A spray gun's air cap is held by a ring that the user slackens by hand to turn the cap, then tightens again. Measure forward from the shoulder of the gun's head. The head carries an M32×1 male thread from 2 to 8 mm. The cap's flange, 30.6 mm in diameter, lies from 9.5 to 11 mm, with a loose plastic washer of 30.8 mm in front of it up to 12 mm. Ahead of that the cap's body is 28 mm in diameter and must stick out. The ring has to clamp the cap before it touches the head. Should air at 8 bar fill the cap, it pushes forward with about 600 N. Hands are often wet with paint or thinner. 50,000 a year are needed.

Zinc die casting gives the grip pads and the lip in one shot, so only the bore and thread are machined before nickel plating. The outside tapers slightly forward for the die.

The ring is 12.7 mm long and starts 0.8 mm ahead of the head's shoulder when tight, so the cap is always clamped first. Its thread runs 8.5 mm from the back; beyond it a plain 31 mm bore gives room for the flange and washer.

A 1.5 mm lip with a 28.4 mm hole bears on the washer and lets the cap's body through. 600 N shears the lip at about 4 MPa. The outside is 35 mm, which leaves 1.5 mm of wall over the thread. Fourteen pads, 4 mm wide and 0.6 mm high, give wet fingers a hold.

The part in FreeCAD (millimetres):

```python
"""Cap ring. z = 0 is its back face, 0.8 mm ahead of the head's shoulder when tight, and z runs forward.

CAP_X and RING_X are measured backward from the shoulder, so what lies ahead of it is negative.
"""

import FreeCAD as App
import Part
from FreeCAD import Vector

RING_THREAD = (32, 1)


def core(thread):
    """Tap drill."""
    return round(thread[0] - thread[1], 1)


CAP_X = -9.5
CAP_FLANGE = (30.6, 1.5)
WASHER = 1
RING_X, RING_D, RING_LIP, RING_LENGTH = -0.8, 35, 28.4, 12.7
RING_THREAD_END = 8.5  # the ring clamps the cap before it reaches the head
RING_SHOULDER = RING_X - CAP_X + CAP_FLANGE[1] + WASHER
PADS, PAD_WIDTH, PAD_Z, PAD_HEIGHT = 14, 4, (1.7, 9.2), 0.6


def turned(profile):
    """A solid of revolution about z."""
    points = [(0, profile[0][1]), *[(d / 2, z) for d, z in profile], (0, profile[-1][1])]
    wire = Part.makePolygon([Vector(x, 0, z) for x, z in points + points[:1]])
    return Part.Face(wire).revolve(Vector(0, 0, 0), Vector(0, 0, 1), 360)


def pad_section(height, width, z):
    """A pad's outline at z, rooted 1 mm inside the ring."""
    x = RING_D / 2 - 1
    corners = [
        Vector(x, -width / 2, z),
        Vector(x + 1 + height, -width / 2, z),
        Vector(x + 1 + height, width / 2, z),
        Vector(x, width / 2, z),
    ]
    return Part.makePolygon(corners + corners[:1])


def ring_blank():
    """The cap ring's outside."""
    ring = turned([(RING_D - 1, 0), (RING_D - 0.1, 0.6), (RING_D, PAD_Z[0]), (RING_D - 0.35, RING_LENGTH - 1.4), (RING_D - 2.6, RING_LENGTH)])
    less = 0.15
    pad = Part.makeLoft(
        [
            pad_section(PAD_HEIGHT, PAD_WIDTH, PAD_Z[0]),
            pad_section(PAD_HEIGHT - less, PAD_WIDTH - 2 * less, PAD_Z[1]),
        ],
        True,
    )
    return ring.multiFuse([pad.rotated(Vector(0, 0, 0), Vector(0, 0, 1), i * 360 / PADS) for i in range(PADS)])


result = ring_blank().cut(
    turned([(RING_THREAD[0], 0), (RING_THREAD[0], RING_THREAD_END), (core(RING_THREAD), RING_THREAD_END), (core(RING_THREAD), RING_SHOULDER),
            (RING_LIP, RING_SHOULDER), (RING_LIP, RING_LENGTH)])
)
Part.show(result)
```
